- Two of these stand inside a sheet-steel muffler, so that its mounting screws can be tightened without crushing it.
- The muffler's end walls are 1 mm steel, with inner faces 36.8 mm apart.
- An M5 screw passes through 5.5 mm holes in both walls, along the spacer's axis.
- A 0.8 mm baffle lies across the middle, with an 8.3 mm hole on the same axis for the spacer.
- Each screw is tightened to 3 kN.
- Exhaust gas surrounds the part, and the muffler's shell runs at about 300 °C, with strong vibration.
- It is welded to one end wall before the muffler is closed.
- 80,000 a year.

This is a strut with a hole, so it is simply sawn from mild steel tube, S235, and tumbled to remove the burrs. Mild steel also welds readily to the muffler's wall.

The length is 36.8 mm, equal to the space between the walls, so the screw's force passes straight through. The outside is 8 mm, which slides through the baffle with 0.3 mm of play. The 6 mm bore leaves 0.5 mm all round the M5 screw, enough for small errors in welding.

The wall is 1 mm, with a section of π/4 × (8² - 6²) = 22 mm². At 3 kN it carries 136 MPa. The margin is limited: 5 kN would bring it to 227 MPa, close to the steel's cold yield point, and heat lowers that. The screws therefore need a set torque.

CAD program (FreeCAD, mm):

```python
"""Muffler spacer."""

import FreeCAD as App
import Part
from FreeCAD import Vector

muffler_depth = 19
muffler_t = 1
baffle_t = 0.8

muffler_spacer = 2 * (muffler_depth - muffler_t) + baffle_t
outer = 8
inner = 6
length = muffler_spacer

result = Part.makeCylinder(outer / 2, length).cut(Part.makeCylinder(inner / 2, length))
Part.show(result)
```
